Please design the nut in which a pipette's volume screw turns. The screw is stainless steel, M8 × 0.75, and moves 15 mm over 20 turns. An axial shift of 0.05 mm changes the dose by 0.07 µL, so the nut must neither creep nor let the screw rock.

It sits in the acetal frame and is fitted from below, through a 12 mm cylinder. Measured from a downward-facing shoulder in the frame:

- below it, a pocket 10.42 mm across and 4.8 mm deep;
- above it, a hole at least 9.5 mm across and 1.5 mm long, ending at the floor on which a counter drum turns;
- 6.75 mm below it, the highest position of the damper piston's top face.

The return spring pushes the screw upward with 4.4 N at full setting. Users turn it with roughly 16 N mm, many times a day, for years. We build 20,000 pipettes a year.

The nut has to keep its thread and its place for years. Brass wears well against a stainless screw without seizing, and it turns cleanly from bar.

The thread runs the full 8 mm, 8 / 0.75 = 10.7 turns. A length equal to the screw's diameter keeps the screw from rocking.

To find that length in the frame, the outside is stepped. The lower 6.5 mm is 10.5 mm across, and its upper part presses into the 10.42 mm pocket with 0.08 mm of squeeze. Its upper edge is bevelled over 0.4 mm to start the press. Above, a 9.4 mm neck passes through the frame's hole and ends level with the counter's floor, so it can't lift the drum.

The step bears on the frame's shoulder from below. The spring's push therefore seats the nut harder instead of working it loose. Its lower face stays 0.25 mm above the damper piston, which must never stop here.

CAD program (CadQuery, mm):

```python
"""Fixed nut, upright: Z = 0 is its lower face, and the frame's shoulder is at Z = 6.5 (NUT_SEAT)."""

import cadquery as cq

SCREW_D = 8
NUT_H = 8
NUT_D = 10.5
NUT_SEAT = 6.5
NUT_NECK = 9.4

r, neck = NUT_D / 2, NUT_NECK / 2
nut = (  # the 10.5 mm outside is knurled against turning; the knurl isn't drawn
    cq.Workplane("XZ")
    .polyline([
        (SCREW_D / 2, 0),
        (r, 0),
        (r, NUT_SEAT - 0.4),
        (r - 0.15, NUT_SEAT),
        (neck, NUT_SEAT),
        (neck, NUT_H),
        (SCREW_D / 2, NUT_H),
    ])
    .close()
    .revolve(360, (0, 0, 0), (0, 1, 0))
)

result = nut
```
